Inside the hub half of a drone's plug-in arm joint, this part holds a cable connector that must shift 0.5 mm sideways to meet its partner. The socket's 38 mm bore ends at a shoulder (z = 0) and goes on inward at 33.6 mm for 4 mm, then at 36.4 mm; at z = 9 mm, two opposite 3 mm screws reach in to 15 mm radius, and between them a 3 mm pin, in place before the part goes in, reaches 13.8 mm. The connector's body is 16 x 10 mm with two cut corners and 8 mm long, its 16 mm width in line with the pin, its cut corners on the pin's side and its mating face 1 mm outside the shoulder; parting the joint pulls it with up to 50 N, and 400 parts are needed a year.

Plugging in pushes the part inward, so a 1 mm flange, 36.4 mm across, rests on the shoulder. Parting the joint pulls it outward, so the two screws enter round eyes in its skirt. At 50 N the 1.2 mm skirt sees 50 / (2 x 3 x 1.2) = 7 MPa, which PA12 stands.

Skirt, eyes and slot all leave 0.5 mm of float. The skirt is 32.6 mm in a 33.6 mm bore, and the eyes are 4 mm on 3 mm screws. A 4 mm slot, open at the inner end, slides over the pin and keeps the connector from turning.

The connector is bonded in a 16.2 x 10.2 mm pocket with the same cut corners, so it goes in one way only. The pocket's walls are 1.5 mm thick and 9 mm long.

Printing forms the pocket, side eyes and skirt together without a mould with slides.

The model, in CadQuery:

```python
"""Outlet carrier. Here z = 0 is the flange's outer face, 1 mm outside the socket's shoulder, and z runs inward: screws and pin lie at z = 10, the pin towards +x."""

import cadquery as cq

GLUE = 0.1  # bond line
TUBE_D = 38
TUBE_WALL = 0.8
TUBE_BORE = TUBE_D - 2 * TUBE_WALL
WIRE_BORE = 33.6
SPIGOT_NOSE = 16.5
KEY_D = 3
KEY_AT = -7.5
CARRIER_FLANGE, CARRIER_L, CARRIER_SKIRT, CARRIER_WALL, CARRIER_FLOAT = 1, 9, 14, 1.2, 0.5
XT60_W = 16
XT60_H = 10


def turned(points):
    """The sleeve along z whose half section runs through (diameter, z) points."""
    return cq.Workplane("XZ").polyline([(d / 2, z) for d, z in points]).close().revolve(360, (0, 0), (0, 1))


def keyed(w, h):
    """The outline of an XT plug: two corners are cut, so that it enters one way only."""
    c = h * 0.3
    return cq.Workplane("XY").polyline([(-w / 2, -h / 2), (w / 2 - c, -h / 2), (w / 2, c - h / 2), (w / 2, h / 2 - c), (w / 2 - c, h / 2), (-w / 2, h / 2)]).close()


CARRIER_PIN = KEY_AT + SPIGOT_NOSE + CARRIER_FLANGE
play = CARRIER_FLOAT

d = WIRE_BORE - 2 * play
piece = turned([(0, 0), (TUBE_BORE, 0), (TUBE_BORE, CARRIER_FLANGE), (d, CARRIER_FLANGE), (d, CARRIER_SKIRT - 0.6), (d - 0.6, CARRIER_SKIRT),
                (d - 2 * CARRIER_WALL, CARRIER_SKIRT), (d - 2 * CARRIER_WALL, 2), (0, 2)])
piece = piece.union(keyed(XT60_W + 3.2, XT60_H + 3.2).extrude(CARRIER_L))
piece = piece.cut(keyed(XT60_W + 2 * GLUE, XT60_H + 2 * GLUE).extrude(CARRIER_L))

slot_w = KEY_D + 2 * play
piece = piece.cut(
    cq.Workplane("YZ", origin=(d / 2, 0, CARRIER_SKIRT))
    .slot2D(2 * (CARRIER_SKIRT - CARRIER_PIN + 1) + slot_w, slot_w, 90)
    .extrude(2 * CARRIER_WALL, both=True)
)
for y in (-d / 2, d / 2):
    piece = piece.cut(
        cq.Workplane("XZ", origin=(0, y, CARRIER_PIN))
        .circle(3 / 2 + CARRIER_FLOAT)
        .extrude(2 * CARRIER_WALL, both=True)
    )

result = piece
```
